This is the link between a welding robot's elbow and wrist. Its root bolts to a rotating flange 116 mm across with six M6 threads on a 102 circle and a spigot of 90 × 3.5. The wrist axis lies crosswise, 609 mm from that face. About the middle plane, a reducer sits on one side (63 mm body, flange seat at 50 mm, six M4 on a 71 circle) and a bearing journal on the other (40 mm pilot, seat at 46 mm, four M4 on a 50 circle). Between them a wrist 62 mm wide swings ±115° and sweeps 67 mm behind its axis. A 40 mm square motor, 112 mm long, lies crosswise 133.3 mm behind the axis and drives the reducer by belt. Covers close both sides at 60 mm from the middle. Motor leads run inside from the root. The load is 10 kg, 115 mm beyond the wrist axis, and 400 are made a year.

A long hollow tube that ends in a fork suits sand casting: one core forms the tube, another the fork. I use A356-T6, as every kilogram here loads the elbow and shoulder.

Stiffness sets the section. At the waist it is about 86 mm high with 7 mm walls above and below. Taken as a round tube of 86 / 72 mm, it sags about 0.1 mm at the wrist axis under 98 N held 115 mm further out. Shallow flutes thin the sides to little over 5 mm.

The fork is 66 mm wide inside, 2 mm clear of the wrist on each side, and its throat lies 72 mm behind the axis. The 63 and 40 mm seats are bored in one set-up, since any error between them would bind the wrist. A window and a milled seat behind the fork take the motor.

At the root a 22 mm flange carries the six screws. Grooves along the outside, four cast and two milled, let the screws and their key in, and a 90 mm recess centres the joint.

The part in build123d (millimetres):

```python
"""Forearm. x runs toward the wrist: the root face is at x = 216, the wrist axis (J5) at x = 825. y = 0 is the middle plane, with the reducer on the +y side."""

import math
from functools import cache
from typing import NamedTuple
from build123d import *

PITCH = {3: 0.5, 4: 0.7, 5: 0.8, 6: 1, 8: 1.25, 10: 1.5, 16: 2}
CLEARANCE = {3: 3.4, 4: 4.5, 5: 5.5, 6: 6.6, 8: 9, 10: 11}
CAP_HEAD = {3: (5.5, 2.5), 4: (7, 3), 5: (8.5, 4), 6: (10, 5), 8: (13, 6), 10: (16, 8), 16: (24, 14)}  # ISO 4762: head, key
BUTTON_HEAD = {3: (5.7, 2), 4: (7.6, 2.5), 5: (9.5, 3), 6: (10.5, 4), 8: (14, 5)}  # ISO 7380: head, key
STOCK = 2.5  # on cast faces that are machined
DRAFT = 1.5
LEAD = 0.5  # lead-in chamfer of seats and spigots
ZERO_SLOT = (5, 12)
CUT = Mode.SUBTRACT


def up(z, x=0, y=0):
    return Plane((x, y, z), (1, 0, 0), (0, 0, 1))


def down(z, x=0, y=0):
    return Plane((x, y, z), (1, 0, 0), (0, 0, -1))


def near(y, x=0, z=0):
    return Plane((x, y, z), (1, 0, 0), (0, -1, 0))


def far(y, x=0, z=0):
    return Plane((x, y, z), (1, 0, 0), (0, 1, 0))


def front(x, y=0, z=0):
    return Plane((x, y, z), (0, 1, 0), (1, 0, 0))


def rear(x, y=0, z=0):
    return Plane((x, y, z), (0, -1, 0), (-1, 0, 0))


def flipped(at, z=0):
    return Plane(at.origin + at.z_dir * z, at.x_dir, -at.z_dir)


def polar(r, angle):
    return r * math.cos(math.radians(angle)), r * math.sin(math.radians(angle))


def circle_of(pcd, count, first=0):
    return [polar(pcd / 2, first + 360 * k / count) for k in range(count)]


def corners(w, h, x=0, y=0):
    return [(x + a * w / 2, y + b * h / 2) for a, b in ((1, 1), (-1, 1), (-1, -1), (1, -1))]


def oblong(w, h, r=0, x=0, y=0):
    return [(*p, r) for p in corners(w, h, x, y)]


def hexagon(flats):
    return circle_of(flats / math.cos(math.pi / 6), 6)


def outline(points, at=Plane.XY):
    """A sketch through corners (x, y) or (x, y, radius)."""
    with BuildSketch(at) as sketch:
        ring = list(points)
        if sum(a[0] * b[1] - b[0] * a[1] for a, b in zip(ring, ring[1:] + ring[:1])) < 0:
            ring.reverse()
        with BuildLine():
            turns = []
            for before, here, after in zip(ring[-1:] + ring[:-1], ring, ring[1:] + ring[:1]):
                p, r = Vector(here[:2]), sum(here[2:])
                a, b = (Vector(before[:2]) - p).normalized(), (Vector(after[:2]) - p).normalized()
                half = math.radians(a.get_angle(b)) / 2
                turns.append((p + a * r / math.tan(half), p + (a + b).normalized() * (r / math.sin(half) - r), p + b * r / math.tan(half)) if r else (p,))
            edges = []
            for turn, following in zip(turns, turns[1:] + turns[:1]):
                edges += [Edge.make_three_point_arc(*turn)] if len(turn) == 3 else []
                edges += [Edge.make_line(turn[-1], following[0])] if (turn[-1] - following[0]).length > 1e-6 else []
            add(edges)
        make_face()
    return sketch.sketch


def turned(profile, at=Plane.XY, mode=Mode.ADD):
    """Revolves a profile of (radius, z) about the plane's normal."""
    revolve(outline(profile, Plane(at.origin, at.x_dir, -at.y_dir)), Axis(at.origin, at.z_dir), mode=mode)


def prism(points, z0, z1, at=Plane.XY, mode=Mode.ADD):
    extrude(outline(points, at.offset(z0)), z1 - z0, dir=at.z_dir, mode=mode)


def rods(spots, d, z0, z1, at=Plane.XY, mode=Mode.ADD):
    with Locations(*[at.location * Pos(x, y, (z0 + z1) / 2) for x, y in spots]):
        Cylinder(d / 2, abs(z1 - z0), mode=mode)


def boss(points, at, height, edge=0, draft=DRAFT, mode=Mode.ADD):
    """A drafted extrusion with its top edge rounded."""
    with BuildPart() as lump:
        extrude(outline(points), height, dir=(0, 0, 1), taper=draft)
        if edge:
            fillet(lump.faces().sort_by(Axis.Z)[-1].edges(), edge)
    add(at.location * lump.part, mode=mode)


def gable(at, reach, length):
    """Drafts a face that stands square to the parting y = 0: cuts it back to both sides of a ridge on the plane."""
    drop = reach * math.tan(math.radians(1.1))
    prism([(0, 0), (reach, -drop), (reach, 5), (-reach, 5), (-reach, -drop)], -length, length, Plane(at.origin, (0, 1, 0), Vector(0, 1, 0).cross(at.z_dir)), CUT)


class Bore(NamedTuple):
    """A round seat or facing: its floor is the plane, the cutter comes from height above it."""
    name: str
    at: Plane
    d: float
    height: float
    cored: float = 0  # diameter that is open already
    mouth: float = 0  # height of the chamfered mouth of a seat that fits
    bored: bool = False  # finished with the boring head

    def cut(self):
        r = self.d / 2
        wall = [(r, self.mouth - LEAD), (r + LEAD + 0.1, self.mouth + 0.1), (0, self.mouth + 0.1)] if self.mouth else [(r, self.height), (0, self.height)]
        turned([(0, 0), (r, 0), *wall], self.at, CUT)


class Pocket(NamedTuple):
    """A facing or pocket inside an outline: its floor is the plane."""
    name: str
    at: Plane
    points: list
    height: float
    cored: bool = False  # its middle is open already

    def cut(self):
        prism(self.points, 0, self.height, self.at, CUT)


class Holes(NamedTuple):
    """Holes drilled down from the plane; tapped to the depth thread, or reamed."""
    name: str
    at: Plane
    spots: list
    d: float
    depth: float
    thread: float = 0
    reamed: bool = False
    point: float = 140

    @property
    def drill(self):
        return {8: 6.8}.get(self.d, self.d - PITCH[self.d]) if self.thread else self.d

    def cut(self):
        r, core = self.d / 2, self.drill / 2
        step = [(r, -self.thread), (core, -self.thread)] if self.thread else []
        with BuildPart() as hole:
            turned([(0, 0.5), (r, 0.5), *step, (core, -self.depth), (0, -self.depth - core / math.tan(math.radians(self.point / 2)))])
        with Locations(*[self.at.location * Pos(x, y) for x, y in self.spots]):
            add(hole.part, mode=CUT)


class Sinks(NamedTuple):
    """Flat-bottomed counterbores: their floor is the plane."""
    name: str
    at: Plane
    spots: list
    d: float
    height: float

    def cut(self):
        rods(self.spots, self.d, 0, self.height, self.at, CUT)


class Screws(NamedTuple):
    """A group of screws: their heads bear on the plane, and they pass grip before their thread."""
    name: str
    at: Plane
    spots: list
    m: int
    length: float
    grip: float
    standard: str = "ISO4762"

    def seen_from(self, frame):
        return self._replace(at=Plane(frame.inverse() * self.at.location))

    def clear(self, depth=None):
        return Holes(self.name, self.at, self.spots, CLEARANCE[self.m], (depth or self.grip) + 0.5)

    def clear_from_behind(self):
        return Holes(self.name, flipped(self.at, -self.grip), [(x, -y) for x, y in self.spots], CLEARANCE[self.m], self.grip + STOCK)

    def tapped(self, through=0):
        thread = math.ceil(max(self.length - self.grip, through) + 2 * PITCH[self.m])
        return Holes(self.name, self.seat, self.spots, self.m, thread + math.ceil(2 * PITCH[self.m]), thread)

    def sunk(self, height, d=None):
        return Sinks(self.name, self.at, self.spots, d or CAP_HEAD[self.m][0] + 1, height)

    @property
    def seat(self):
        return self.at.offset(-self.grip)

    def drill(self, d, z0, z1):
        rods(self.spots, d, -z1, -z0, self.at, CUT)

    def thread_holes(self):
        """The plain tapped holes of a bought unit."""
        self.drill(self.m, self.grip, self.length + 2 * PITCH[self.m])

    def threads(self):
        point = lambda x, y, z: list(self.at.from_local_coords((x, y, -z)))
        return [{"male": False, "d": self.m, "pitch": PITCH[self.m], "from": point(x, y, self.grip), "to": point(x, y, self.length + 2 * PITCH[self.m])} for x, y in self.spots]

    def placed(self, frame=Location()):
        return [frame * self.at.location * Pos(x, y) * make_screw(self.standard, self.m, self.length) for x, y in self.spots]

    @property
    def copies(self):
        return [f"{self.name}-{k + 1}" for k in range(len(self.spots))]


def zero_slot(at, x, y, height, across=False):
    return Pocket("zero slot", at, oblong(*ZERO_SLOT[::1 if across else -1], 2, x, y), height)


def machine(cuts):
    for feature in cuts:
        feature.cut()


J5_X = 825  # x of the wrist axis
SW17_BODY = 63
SW17_FLANGE = 79
SW17_SEAT = 20
SW17_LENGTH = 28
SW17_PCD = 71
BELT_PITCH = 3
J5_TEETH, J5_BELT = (48, 64), 435


def belt_centres(teeth, length):
    free, step = length - sum(teeth) * BELT_PITCH / 2, (teeth[1] - teeth[0]) * BELT_PITCH / math.pi
    return round((free + math.sqrt(free ** 2 - 2 * step ** 2)) / 4, 1)


J5_CENTRES = belt_centres(J5_TEETH, J5_BELT)
COLLAR_TO = 216
FOREARM_ROWS = [(230, 55, 55, 54), (285, 49.5, 49.5, 47), (340, 45.5, 46, 42), (395, 43.5, 44.3, 38), (450, 42.5, 43.2, 36), (505, 42.8, 42.6, 35), (560, 45.5, 43, 31), (615, 53, 44.2, 19), (670, 56, 44.6, 11)]  # x, half width, half height, corner
FOREARM_WALL, ROOT_FLANGE = 7, 22
ROOT_GROOVE_FLOOR, ROOT_GROOVE_WIDTH, ROOT_GROOVE_LENGTH, CAST_GROOVE = 45.5, 17, 110, [(43.5, 15.5), (62, 14.5), (52.5, 40), (35, 30)]  # room for the root screws
FLUTE = [(256, 53.5, 6), (325, 41.5, 10), (415, 37.5, 10), (505, 37.5, 8), (585, 45, 6), (640, 55.5, 4)]  # x, y of its bottom, half height 3 above that
FORK_HALF, FORK_GAP, FORK_THROAT = 60, 33, J5_X - 72
FORK_COVER = [(43, 43, 43), (-164, 43, 30), (-164, -43, 30), (43, -43, 43)]  # about J5
GASKET_GAP = 0.85
FORK_SPOTS = [(x, z) for x in (-134, -80, -30) for z in (37.5, -37.5)]
ROOT_SCREWS = Screws("Forearm screw", front(COLLAR_TO + ROOT_FLANGE), circle_of(102, 6, 30), 6, 35, ROOT_FLANGE)
NEAR_COVER_SCREWS = Screws("Wire cover screw", near(-FORK_HALF - GASKET_GAP - 9, J5_X), FORK_SPOTS, 3, 16, 9 + GASKET_GAP)
FAR_COVER_SCREWS = Screws("Belt cover screw", far(FORK_HALF + GASKET_GAP + 9, J5_X), FORK_SPOTS, 3, 16, 9 + GASKET_GAP)
J5_FACE = 30
J5_PLATE_Y = 50
J5_PLATE_T = 4
J5_CAP_T = 3
J5_MOTOR_X = J5_X - J5_CENTRES
J5_UNIT = far(J5_FACE, J5_X)
J5_MOTOR = far(J5_PLATE_Y, J5_MOTOR_X)
J5_CASE_SCREWS = Screws("J5 case screw", J5_UNIT.offset(SW17_LENGTH + J5_CAP_T), circle_of(SW17_PCD, 6), 4, 20, SW17_LENGTH - SW17_SEAT + J5_CAP_T, "ISO7380")  # low heads, as the belt passes over them
J5_PLATE_SCREWS = Screws("J5 plate screw", J5_MOTOR.offset(J5_PLATE_T), corners(30, 54, 5), 4, 12, J5_PLATE_T)
TRUNNION_Y = -46
TRUNNION_PILOT = 40
TRUNNION_SCREWS = Screws("Trunnion screw", near(TRUNNION_Y - 4, J5_X), circle_of(50, 4, 45), 4, 12, 4)
SADDLE_FLOOR = 3


def saddle(name, at):
    return Screws(name, at.offset(SADDLE_FLOOR), [(0, 0)], 5, 10, SADDLE_FLOOR, "ISO7380")


FORK_SADDLE = saddle("Fork saddle screw", near(TRUNNION_Y, J5_X - 62))
FOREARM_SADDLE = saddle("Forearm saddle screw", far(55, 648, 14).rotated((0, -20, 0)))


def forearm_section(x, wide, high, r):
    """Rounded, with a ridge on the parting line above and below."""
    low = high - wide * math.tan(math.radians(DRAFT))
    r = min(r, low - 0.5)
    return outline([(0, high), (-wide, low, r), (-wide, -low, r), (0, -high), (wide, -low, r), (wide, low, r)], front(x))


@cache
def forearm_skin():
    x, wide, high, r = FOREARM_ROWS[-1]
    low = high - wide * math.tan(math.radians(DRAFT))
    with BuildPart() as skin:
        loft([forearm_section(*row) for row in FOREARM_ROWS])
        for side in (1, -1):
            loft([outline([(side * y, 0), (side * (y + 9), 3 * half), (side * (y + 9), -3 * half)], front(at)) for at, y, half in FLUTE], mode=CUT)
        extrude(forearm_section(x, wide, high, r), J5_X - x, dir=(1, 0, 0))
        revolve(outline([(0, high), (-wide, low, r), (-wide, 0), (wide, 0), (wide, low, r)], front(J5_X)), Axis((J5_X, 0, 0), (0, 1, 0)), 180)
        for side in (near(-40, J5_X), far(40, J5_X)):
            boss(fork_cover_inside(0.3), side, FORK_HALF + STOCK - 40, draft=1)
        turned([(0, COLLAR_TO - 4), (57.5, COLLAR_TO - 4), (57.5, COLLAR_TO + ROOT_FLANGE - 4, 8), (44, COLLAR_TO + 52), (0, COLLAR_TO + 52)], front(0).rotated((45, 0, 0)))
        gable(rear(COLLAR_TO - 3.5), 62, 62)
        for a, b in corners(2, 2):  # grooves of the four screws that don't lie on the parting
            prism([(a * y, b * z) for y, z in CAST_GROOVE], ROOT_FLANGE + STOCK, ROOT_FLANGE + ROOT_GROOVE_LENGTH, front(COLLAR_TO), CUT)
    return skin.part


@cache
def forearm_room():
    with BuildPart() as room:
        rows = [(COLLAR_TO - 4, 36, 36, 34), (FOREARM_ROWS[1][0], 36, 36, 34), *((x, w - FOREARM_WALL - 4, min(h - FOREARM_WALL, 39), max(r - 11, 10)) for x, w, h, r in FOREARM_ROWS[2:-1]), (655, 46, 36, 12)]
        loft([forearm_section(*row) for row in rows], ruled=True)
        prism(oblong(86, 62, 6, -7), 640, FORK_THROAT - FOREARM_WALL, front(0))  # room of the J5 motor
        prism(oblong(80, 54, 10, J5_MOTOR_X + 14), 40, FORK_HALF + STOCK, near(0))
        prism(oblong(150, 2 * FORK_GAP, 8, FORK_THROAT + 75), -60, 60)
    return room.part


FOREARM_CUTS = [
    Pocket("belt cover face", far(FORK_HALF, J5_X), oblong(240, 110, 25, -60), 4),
    Bore("J5 flange recess", J5_UNIT.offset(SW17_SEAT), SW17_FLANGE + 0.5, 10),
    Bore("J5 case seat", far(FORK_GAP - 1, J5_X), SW17_BODY, 18, 0, 18, True),
    Bore("trunnion seat", far(TRUNNION_Y - 1, J5_X), TRUNNION_PILOT, 15, bored=True),  # in line with the case seat, in its set-up
    Pocket("motor plate seat", J5_MOTOR, oblong(60, 67, 9, 5), 10),
    Pocket("motor window", J5_MOTOR.offset(-15), oblong(49, 42, 5), 15),
    J5_CASE_SCREWS.tapped(),
    J5_PLATE_SCREWS.tapped(),
    FAR_COVER_SCREWS.tapped(),
    Bore("saddle seat", FOREARM_SADDLE.seat, 30, 8),
    FOREARM_SADDLE.tapped(11),
    Pocket("wire cover face", near(-FORK_HALF, J5_X), oblong(240, 110, 25, -60), STOCK + 0.5),
    Pocket("wire channel", near(TRUNNION_Y, J5_X), [(33, 31, 31), (-110, 31, 11), (-110, -31, 11), (33, -31, 31)], 14),
    Bore("trunnion's mouth", near(TRUNNION_Y + 1, J5_X), TRUNNION_PILOT, 1, TRUNNION_PILOT - 20, 1),
    TRUNNION_SCREWS.tapped(13),
    FORK_SADDLE.tapped(13),
    NEAR_COVER_SCREWS.tapped(),
    Bore("root face", rear(COLLAR_TO), 126, 4, 66),
    Bore("root seat", rear(COLLAR_TO + 4), 90, 4, 66, 4),
    ROOT_SCREWS.clear_from_behind(),
    *(Pocket("screw seat", (far if y > 0 else near)(y - math.copysign(5.5, y), COLLAR_TO + ROOT_FLANGE, z), oblong(12, ROOT_GROOVE_WIDTH, 3, 6), 18) for y, z in ROOT_SCREWS.spots if abs(y) > 1),
    *(Pocket("screw groove", side(way * ROOT_GROOVE_FLOOR, COLLAR_TO + ROOT_FLANGE), oblong(ROOT_GROOVE_LENGTH, ROOT_GROOVE_WIDTH, 3, ROOT_GROOVE_LENGTH / 2), 13) for side, way in ((up, 1), (down, -1))),
    zero_slot(up(41.5, J5_X), 0, FORK_GAP + 2, 3, True),
]


def fork_cover_inside(wall):
    return [(x - math.copysign(wall, x), z - math.copysign(wall, z), r - wall) for x, z, r in FORK_COVER]


@cache
def make_screw(standard, m, length):
    head, key = (CAP_HEAD if standard == "ISO4762" else BUTTON_HEAD)[m]
    tip, high = min(0.12 * m, 0.6), m if standard == "ISO4762" else 0.55 * m
    crown = [(head / 2, 0.9 * m), (head / 2 - 0.09 * m, m)] if standard == "ISO4762" else [(head / 2, 0.15 * high), (0.45 * head, 0.45 * high), (0.62 * key, high)]
    with BuildPart() as screw:
        turned([(0, -length), (m / 2 - tip, -length), (m / 2, tip - length), (m / 2, 0), (head / 2, 0), *crown, (0, high)])
        prism(hexagon(key), 0.45 * high, high, mode=CUT)
    return screw.part


skin = forearm_skin()
room = forearm_room()
cuts = FOREARM_CUTS

with BuildPart() as casting:
    add(skin)
    add(room, mode=CUT)
    machine(cuts)

result = casting.part
```
